Power enters one polarity of a plasma stack here: a furnace electrode plugs in as the stack is set down.

Datums: the held ear's centre plane, the ears' lower edge, and the outer tips of the neighbouring ears.
- Held ear: 2.5 ±0.01 mm thick, 35 mm high, ending 22 mm short of the tips.
- Neighbouring ears: flat faces 25.75 mm either side, 35 mm high.
- Two 8 mm rods cross the neighbouring ears 10 mm up, 10 and 32 mm in from the tips, pulling 150 N each.
- Electrode: enters square to the rods from the tip side, 13.5 mm to the right as seen from there and 19.5 mm up. It needs a 6.5 mm bore, straight for at least 20 mm, and may arrive 8 mm off line.
- Vacuum: no trapped gas. Silane, ammonia plasma, hydrofluoric acid, 550 °C.
- Quantity: 1,000 a year.

The block has two jobs, catching the electrode and gripping an ear, and puts them side by side. It is milled from purified isostatic graphite, 51.5 x 42 x 35 mm, to fill the space between the neighbouring ears.

The 6.5 mm socket is 30 mm deep from the front face and opens in a 120° funnel with a 27 mm mouth. The funnel takes up 6 mm, leaving 24 mm straight. A 3 mm vent runs out of the back so that no gas is trapped. The bore clears the rod holes by 2 mm. The wide mouth breaks 1.25 mm out of the block's side, which leaves a thin edge there.

A 2.51 mm slot, sawn from the back, stops 5 mm short of the front. That web lies beyond both rods, so both help to close the cheeks. About the web's middle, 150 x (29.5 + 7.5) / 29.5 gives roughly 190 N on the ear if the cheeks hinge freely.

CAD program (build123d, mm):

```python
"""Lower electrode block.

The origin is the block's middle, on the held ear's centre plane. The ears' lower edge is at z = -17.5,
and the neighbouring ears' outer tips are at y = 21.
"""

from math import radians, tan
from build123d import *

PLATE_T = 2.5
GAP = 11
PITCH = PLATE_T + GAP
EDGE = 10
EAR_H = 35
ROW_STEP = 105
LOWER, UPPER = EAR_H / 2, EAR_H / 2 + ROW_STEP  # middles of the two rows of ears
ROD_STEP = 22
ROD_HOLE = 8.4
BLOCK_L = ROD_STEP + 2 * EDGE
SMALL_R = 2
BLOCK_W, WIDE_W, FOOT_W = (n * PITCH - PLATE_T for n in (2, 4, 6))
ROD_Z = {LOWER: EDGE - EAR_H / 2, UPPER: EAR_H / 2 - EDGE}
SLOT_W = PLATE_T + 0.01  # plates are picked for 0 to 0.02 of play; the rods bend the slot shut, with 30 N or more on its ear
SLOT_WEB = 5  # an electrode block's cheeks hinge on this web, beyond both rods, and clamp their ear
FUNNEL_D, FUNNEL_ANGLE, SOCKET_D, SOCKET_L, VENT_D = 27, 120, 6.5, 30, 3  # for the furnace's electrode
SOCKET_Z, DRILL_POINT = {LOWER: 2, UPPER: -2}, 140


def block(width, radius, row):
    """A rounded bar along x, with holes for the two rods of its row."""
    with BuildPart() as piece:
        with BuildSketch(Plane.YZ):
            RectangleRounded(BLOCK_L, EAR_H, radius)
            with Locations((0, ROD_Z[row])), GridLocations(ROD_STEP, 0, 2, 1):
                Circle(ROD_HOLE / 2, mode=Mode.SUBTRACT)
        extrude(amount=width / 2, both=True)
    return piece.part


row = LOWER

bore, vent = SOCKET_D / 2, VENT_D / 2
funnel = (FUNNEL_D / 2 - bore) / tan(radians(FUNNEL_ANGLE / 2))
point = (bore - vent) / tan(radians(DRILL_POINT / 2))
mouth = (-PITCH, BLOCK_L / 2, SOCKET_Z[row])
with BuildPart() as piece:
    add(block(WIDE_W, SMALL_R, row))
    with BuildSketch(Plane(mouth, x_dir=(1, 0, 0))):
        Polygon((0, 0), (0, -BLOCK_L), (vent, -BLOCK_L), (vent, -SOCKET_L - point), (bore, -SOCKET_L), (bore, -funnel), (FUNNEL_D / 2, 0), align=None)
    revolve(axis=Axis(mouth, (0, 1, 0)), mode=Mode.SUBTRACT)
    with Locations((0, -SLOT_WEB, 0)):
        Box(SLOT_W, BLOCK_L, EAR_H, mode=Mode.SUBTRACT)

result = piece.part
```
